The arm on top of our micro servo pulls the truck's steering links. Take the top of the servo's turret as z = 0.

The output spline has 20 teeth and ends at z 3.8. It is 4.9 across its teeth and 4.45 across their roots at z -0.6, and tapers by 1 degree a side toward its end; it has an M2 thread, 3.4 deep, in that end. An M2 x 4 screw with a head 4.0 across and 1.2 high holds the arm, and users take it off often. There must be no slack on the spline. A pip on the cover, 6 from the axis, rises to z 0.9, and the arm swings over it.

The links have 1.8 pins, at 11 and 14.9 from the axis. They pull 0.6 kg steadily; a knock brings 0.44 N m. Total height is limited to z 8. It is used outdoors, and the servo as a whole may weigh 20 g. We make 100,000 a year.

Aluminium A380, die-cast, with the socket pressed to size afterwards: the spline's taper lets it form on a core that draws straight out, so nothing is cut.

- The socket is 0.01 tight and runs 0.2 deeper than the spline's end, so the screw can pull the taper home and take up all slack, but only in a socket up to 0.01 + 2 x 0.2 x tan 1° = 0.017 over size. Close die-casting varies by about 0.05 either way, so as cast some arms would stay loose. The core must be made 0.05 smaller, and each socket pressed to size, within 0.01, by a hardened splined punch with the hub held in a die. At the knock the spline teeth see only about 18 MPa: 0.44 N m / 2.28 mm = 193 N, on 20 x 0.225 x 2.4 = 10.8 mm².
- The hub is 7.8 across and starts at z 1.1. A counterbore, 5.5 wide and 1.1 deep, takes the screw's head and leaves 1.1 of metal under it, so the screw enters its thread by 2.7.
- The arm narrows from the hub to a 4.6 tip, with a scoop on each side of its top. At radius 7 it is still about 6.3 wide and 1.8 thick: 29.5 N x 7.9 mm / 11.9 mm³ = 20 MPa at the knock.
- Its underside clears the pip by more than 2.
- The link holes are 1.9 at their narrowest and open both ways, for the die's draft.

The model, in build123d:

```python
"""Horn. Its z = 0 is the hub's lower face, 1.1 above the top of the turret; the arm points to -X.

z_horn, z_bearing, z_spline, z_spline_end and the z of spline_sketch count from the servo's base, 28.6 below the top of the turret.
"""

from math import asin, cos, pi, radians, sin, tan
from build123d import *

draft_angle = 1
edge_r = 0.2
fit = 0.1  # a small overlap between solids that are joined or cut
lead_in = 0.3
z_horn, horn_h, horn_parting = 29.7, 5.1, 3.1
hub_d, hub_foot_d, horn_tip_d = 7.8, 7.2, 4.6
horn_holes, horn_hole_d, horn_hole_chamfer = (11, 14.9), 1.9, 0.3
horn_under_hub, horn_under_tip = 2.6, 2.15
horn_top = ((4.6, horn_h), (10, 4.5), (17.4, 4.1))  # (radius, height) where the top face turns
scoop_corners = ((1, 4.6), (7.2, 1.4), (11.6, 3.4))  # (radius, distance from the arm's centre line) of the corners of the scoop on each side of the rib
scoop_r, scoop_floor, scoop_tilt, scoop_bevel = 3, 4.8, 4.5, 25  # its floor falls away from the axis
counterbore_d, counterbore_h, horn_screw_hole_d = 5.5, 1.1, 2.7
ejector_d, ejector_at, ejector_depth = 3.6, 6.9, 0.1
horn_draft, horn_under_draft, horn_edge, hub_blend = 2, 7, 0.25, 0.6
press = 0.01
spline_teeth, spline_d, spline_root_d, z_spline_end = 20, 4.9, 4.45, 32.4  # 20-tooth micro servo spline
spline_draw = 0.2  # the horn's socket is this much deeper, so that its screw draws the taper tight
bearing_w = 2
z_bearing = 25.9
bearing_relief = 0.1
z_spline = z_bearing + bearing_w + bearing_relief
UP = (Align.CENTER, Align.CENTER, Align.MIN)
slope = tan(radians(draft_angle))


def drafted(profile, z0, z1, angle=draft_angle):
    """The profile, standing at z0, extruded to z1 with its sides leaning in by the angle."""
    base = Plane((0, 0, z0), x_dir=(1, 0, 0), z_dir=(0, 0, 1 if z1 > z0 else -1))
    with BuildPart() as prism:
        extrude(profile.moved(Location((0, 0, z0))), amount=abs(z1 - z0), dir=base.z_dir)
        draft(prism.faces().filter_by(lambda face: abs(face.normal_at().Z) < 0.5), base, angle)
    return prism.part


def circle(x, d):
    with BuildSketch() as sketch:
        with Locations((x, 0)):
            Circle(d / 2)
    return sketch.sketch


def mouth(d, size, way):
    """The lead-in of a bore d that starts at z = 0 and runs up (way 1) or down (way -1)."""
    return Cone(d / 2 + size, d / 2, size, rotation=(0 if way > 0 else 180, 0, 0), align=UP, mode=Mode.SUBTRACT)


def blend(r, radius, way=1):
    """The round that blends a post of radius r into the face z = 0, on which it stands (way 1) or from which it hangs (way -1)."""
    with BuildPart() as ring:
        with BuildSketch(Plane.XZ):
            with BuildLine():
                Polyline((r, way * radius), (0, way * radius), (0, -way * edge_r), (r + radius, -way * edge_r), (r + radius, 0))
                RadiusArc((r + radius, 0), (r, way * radius), way * radius)
            make_face()
        revolve(axis=Axis.Z)
    return ring.part


def spline_sketch(z, grown=0):
    """The output spline's section at height z; it tapers toward its end."""
    less = (z - z_spline) * slope - grown
    corners = [(d / 2 - less, 2 * pi * (k + part) / spline_teeth) for k in range(spline_teeth) for d, part in ((spline_d, -0.1), (spline_d, 0.1), (spline_root_d, 0.42), (spline_root_d, 0.58))]
    with BuildSketch() as sketch:
        Polygon(*[(r * cos(a), r * sin(a)) for r, a in corners], align=None)
    return sketch.sketch


def horn_plan_sketch():
    reach, big, small = horn_holes[-1], hub_d / 2, horn_tip_d / 2
    a = asin((big - small) / reach)
    with BuildSketch() as sketch:
        with BuildLine():
            hub, tip = (-big * sin(a), big * cos(a)), (-reach - small * sin(a), small * cos(a))
            ThreePointArc(hub, (big, 0), (hub[0], -hub[1]))
            ThreePointArc(tip, (-reach - small, 0), (tip[0], -tip[1]))
            Line(hub, tip)
            Line((hub[0], -hub[1]), (tip[0], -tip[1]))
        make_face()
    return sketch.sketch


def horn_heights(radius):
    """The arm's lower and upper face at that radius, beyond the ramp."""
    (r1, z1), (r2, z2) = horn_top[1:]
    return horn_under_hub + (horn_under_tip - horn_under_hub) * radius / r2, z1 + (z2 - z1) * (radius - r1) / (r2 - r1)


(r0, z0), (r1, z1), (r2, z2) = horn_top
with BuildPart() as horn:
    add(drafted(horn_plan_sketch(), horn_parting, horn_h + 1, horn_draft))
    with BuildSketch(Plane.XZ):  # the top falls from the hub to the arm in a smooth ramp
        with BuildLine():
            Spline((-r0, z0), (-r1, z1), tangents=((-1, 0), (r1 - r2, z2 - z1)))
            Polyline((-r1, z1), (-r2, z2), (-r2, 0), (hub_d, 0), (hub_d, z0), (-r0, z0))
        make_face()
    extrude(amount=hub_d, both=True, mode=Mode.INTERSECT)
    fillet(horn.edges().filter_by(lambda e: e.bounding_box().min.Z > z2 - 0.1 and abs(e.tangent_at(0.5).Y) < 0.99 or e.bounding_box().min.Z > z2 - 0.1 and e.geom_type != GeomType.LINE), horn_edge)
    with BuildPart() as lower:
        add(drafted(horn_plan_sketch(), horn_parting, 1, horn_under_draft))
        with BuildSketch(Plane.XZ):
            Polygon((-r2, horn_under_tip), (hub_d, horn_heights(-hub_d)[0]), (hub_d, horn_h), (-r2, horn_h), align=None)
        extrude(amount=hub_d, both=True, mode=Mode.INTERSECT)
    with BuildPart() as hub:
        Cone(hub_foot_d / 2, hub_d / 2, horn_parting, align=UP)
        fillet(hub.edges().group_by(Axis.Z)[0], 2 * horn_edge)
    with BuildPart():  # the hub blends into the arm's underside
        z_under = horn_heights(hub_d / 2)[0] + fit
        with Locations((0, 0, z_under)):
            add(blend(hub_foot_d / 2 + (hub_d - hub_foot_d) / 2 * (z_under - hub_blend) / horn_parting - 0.01, hub_blend, -1))
        add(drafted(horn_plan_sketch(), horn_parting - fit, 1, horn_under_draft + 1), mode=Mode.INTERSECT)
    for side in (-1, 1):
        with BuildSketch(mode=Mode.PRIVATE) as scoop:
            Polygon(*[(-r, side * y) for r, y in scoop_corners], align=None)
            fillet(scoop.vertices().sort_by(Axis.X)[1], scoop_r)
        with Locations(Location((0, 0, scoop_floor), (0, -scoop_tilt, 0))):
            add(drafted(scoop.sketch, 0, 1, -scoop_bevel), mode=Mode.SUBTRACT)
    add(drafted(circle(0, counterbore_d), horn_h, horn_h - counterbore_h, 5), mode=Mode.SUBTRACT)
    fillet(horn.edges().filter_by(GeomType.CIRCLE).filter_by(lambda edge: abs(edge.radius - counterbore_d / 2) < 0.01), horn_edge)
    add(drafted(circle(0, horn_screw_hole_d), horn_h - counterbore_h, z_spline_end - z_horn, -3), mode=Mode.SUBTRACT)
    loft([spline_sketch(z, -press / 2).moved(Location((0, 0, z - z_horn))).face() for z in (z_horn, z_spline_end + spline_draw)], ruled=True, mode=Mode.SUBTRACT)
    mouth(spline_root_d - fit, lead_in + fit, 1)
    for radius in horn_holes:
        under, top = horn_heights(radius)
        with BuildSketch(Plane.XZ):
            r, c = horn_hole_d / 2, horn_hole_chamfer
            wide = r + (top - horn_parting) * tan(radians(horn_draft))
            Polygon(*[(u - radius, z) for u, z in ((0, under - c), (wide + 1.5 * c, under - c), (wide, under + c / 2), (r, horn_parting), (wide, top - c), (wide + 2 * c, top + c), (0, top + c))], align=None)
        revolve(axis=Axis((-radius, 0, 0), (0, 0, 1)), mode=Mode.SUBTRACT)
    add(drafted(circle(-ejector_at, ejector_d), 1, horn_heights(ejector_at)[0] + ejector_depth, 3), mode=Mode.SUBTRACT)

result = horn.part
```
